This closure keeps a rigid polystyrene media bottle sterile and leak-tight from -20 to 70 °C, with no loose seal or lubricant, and is opened and closed by a wet glove with at most 1.5 N m. Taking the bottle's rim as datum and measuring down the neck axis, the flat rim runs from 39.2 to 42 mm in diameter, a 5° lead-in narrows to a straight 38.8 ±0.05 mm bore at 2.5 mm, a 45 x 4 mm single-start right-hand thread lies between 7.5 and 17.5 mm, and a skirt may reach 24 mm. Warm contents push up with 50 kPa, about 59 N over the bore; 2,000,000 are needed a year, all sterilised by gamma radiation.

With no loose seal allowed, the cap itself must be the spring. HDPE is softer than the polystyrene neck and stands gamma radiation, so a thin plug moulded in one with the cap can press on the bore.

The plug reaches 6 mm below the rim and is about 0.6 mm thick above its knee. Its knee is 39.2 mm across, 0.2 mm a side over the bore; cold takes back about 0.1. Above the knee the plug clears the bore by 0.03 mm, so only the knee drags. A bead 0.3 mm high lands on the rim as stop and second seal.

Injection moulding on an unscrewing core forms the thread, and the knee, 0.23 mm proud, springs out of the core. The gate sits in a 2 mm dish, so its pip stays below the crown. The skirt is 50 mm across and ends 23 mm below the rim; 180 upright ribs give a wet glove its hold.

CAD program (CadQuery, mm):

```python
"""Cap. Its origin is on the neck axis at the skirt's open end, with Z up to the crown; the bottle's rim lies at SEAT_Z.

NECK_Z, RIM_Z, THREAD_Z0, THREAD_Z1 and CAP_Z are heights above the bottle's foot.
"""

import cadquery as cq
from math import radians, tan

NECK_Z = 122
THREAD_D, PITCH, NECK_H = 45, 4, 24  # GL45 (DIN 168): round thread 1.4 deep, one start, right hand
TURNS = 2.5  # with the tapered start; the thread takes hold a turn before the plug enters
NECK_R, LIP_H = 21, 6  # the thread stands on a full wall, and leaves a plain lip above it
FLANK = 1.5
BORE_D = 38.8  # the plug's seat, bored 0.2 a side out of the blown neck; behind the thread the blown wall follows the helix
MOUTH_H, MOUTH_ANGLE = 2.5, 5  # a lead-in for the plug, which also keeps off its stiff root
RIM_Z = NECK_Z + NECK_H
MOUTH_D = BORE_D + 2 * MOUTH_H * tan(radians(MOUTH_ANGLE))
THREAD_Z1 = RIM_Z - LIP_H - FLANK
THREAD_Z0 = THREAD_Z1 - TURNS * PITCH
CAP_R, CAP_H, CAP_DRAFT = 25, 25, 1
CROWN_R, FOOT_H = 3, 1.5
RIBS, RIB_W, RIB_DEPTH, RIB_Z = 180, 0.7, 0.35, 20
RIB_SINK = 0.02  # a rib's root lies so far inside the skirt
DISH_R, DISH_FLOOR_R, DISH_DEPTH, DISH_BLEND = 19, 17.5, 2, 1.2
PIP_D, PIP_H = 1.1, 0.2  # the gate, in the middle of the dish
SEAT_Z, FLOOR_T, ROOT_BLEND = 23, 1.5, 0.6  # the rim stops on the seat
BEAD_W, BEAD_H = 0.4, 0.3  # the seat is a narrow bead: a second seal, which the skirt draws tighter in the cold
SKIRT_PLAY, LEAD_IN = 0.3, 0.6  # the skirt guides the neck to the thread
PLUG_L, PLUG_T, PLUG_PLAY, PLUG_BLEND = 6, 0.6, 0.03, 0.25  # a thin, springy ring, clear of the bore above its knee
NOSE_L, NOSE_TAPER, KNEE_LAND, KNEE_BACK = 0.6, 0.3, 0.2, 1  # the knee's sealing land, between two slopes
SQUEEZE = 0.2  # how far the bore presses the knee in, a side; -20 C takes back 0.1 at most
KNEE_R, KNEE_Z = BORE_D / 2 + SQUEEZE, SEAT_Z - PLUG_L + NOSE_L
CAP_Z = RIM_Z - SEAT_Z
CAP_THREAD_Z = THREAD_Z0 - CAP_Z


def corner(point):
    """The profile's vertex at this (radius, height) point."""
    return cq.selectors.NearestToPointSelector((*point, 0))


lean = tan(radians(CAP_DRAFT))
root_r = CAP_R - RIB_DEPTH  # the skirt between the ribs, at its foot
thread_r, guide_r = THREAD_D / 2, THREAD_D / 2 + SKIRT_PLAY
plug_r, tip_z = BORE_D / 2 - PLUG_PLAY, SEAT_Z - PLUG_L
bead_r, groove_z = (MOUTH_D / 2 + NECK_R) / 2, SEAT_Z + BEAD_H
dish_z = CAP_H - DISH_DEPTH
ceiling_z = dish_z - FLOOR_T

rib_r = root_r - lean * FOOT_H - RIB_SINK
rib_foot = cq.Wire.makePolygon(
    [
        cq.Vector(rib_r, -RIB_W / 2, FOOT_H),
        cq.Vector(rib_r + RIB_DEPTH, 0, FOOT_H),
        cq.Vector(rib_r, RIB_W / 2, FOOT_H),
    ],
    close=True,
)
rib = cq.Solid.extrudeLinear(
    cq.Face.makeFromWires(rib_foot),
    cq.Vector(-lean, 0, 1).normalized() * (RIB_Z - FOOT_H),
)
ribs = cq.Workplane("XY").polarArray(0, 0, 360, RIBS).eachpoint(lambda loc: rib.moved(loc))

inner_root, outer_root = (plug_r - PLUG_T - lean * (ceiling_z - tip_z), ceiling_z), (plug_r, groove_z)
plug = [(plug_r - PLUG_T, tip_z), (KNEE_R - NOSE_TAPER, tip_z),
        (KNEE_R, KNEE_Z), (KNEE_R, KNEE_Z + KNEE_LAND), (plug_r, KNEE_Z + KNEE_BACK)]
bead = [(bead_r - BEAD_W, groove_z), (bead_r - BEAD_W / 2, SEAT_Z), (bead_r + BEAD_W / 2, SEAT_Z), (bead_r + BEAD_W, groove_z)]
skirt_root = (thread_r, groove_z)
mouth, crown = (guide_r + lean * CAP_THREAD_Z, 0), (root_r - lean * CAP_H, CAP_H)
dish = [(DISH_R, CAP_H), (DISH_FLOOR_R, dish_z)]

profile = (
    cq.Sketch()
    .polygon([
        (0, ceiling_z), inner_root, *plug, outer_root, *bead,
        skirt_root, (thread_r, CAP_THREAD_Z), (guide_r, CAP_THREAD_Z - LEAD_IN), mouth,
        (CAP_R, 0), (CAP_R - lean * FOOT_H, FOOT_H), (root_r - lean * FOOT_H, FOOT_H), crown, *dish,
        (PIP_D / 2 + PIP_H, dish_z), (PIP_D / 2, dish_z + PIP_H), (0, dish_z + PIP_H), (0, ceiling_z),
    ])
    .vertices(corner(crown)).fillet(CROWN_R).reset()
    .vertices(corner(dish[0]) + corner(dish[1])).fillet(DISH_BLEND).reset()
    .vertices(corner(inner_root) + corner(skirt_root)).fillet(ROOT_BLEND).reset()
    .vertices(corner(outer_root)).fillet(PLUG_BLEND).reset()
    .vertices(corner(mouth)).chamfer(LEAD_IN).reset()
)

cap = cq.Workplane("XZ").placeSketch(profile).revolve(360, (0, 0, 0), (0, 1, 0))

result = cap.union(ribs)
```
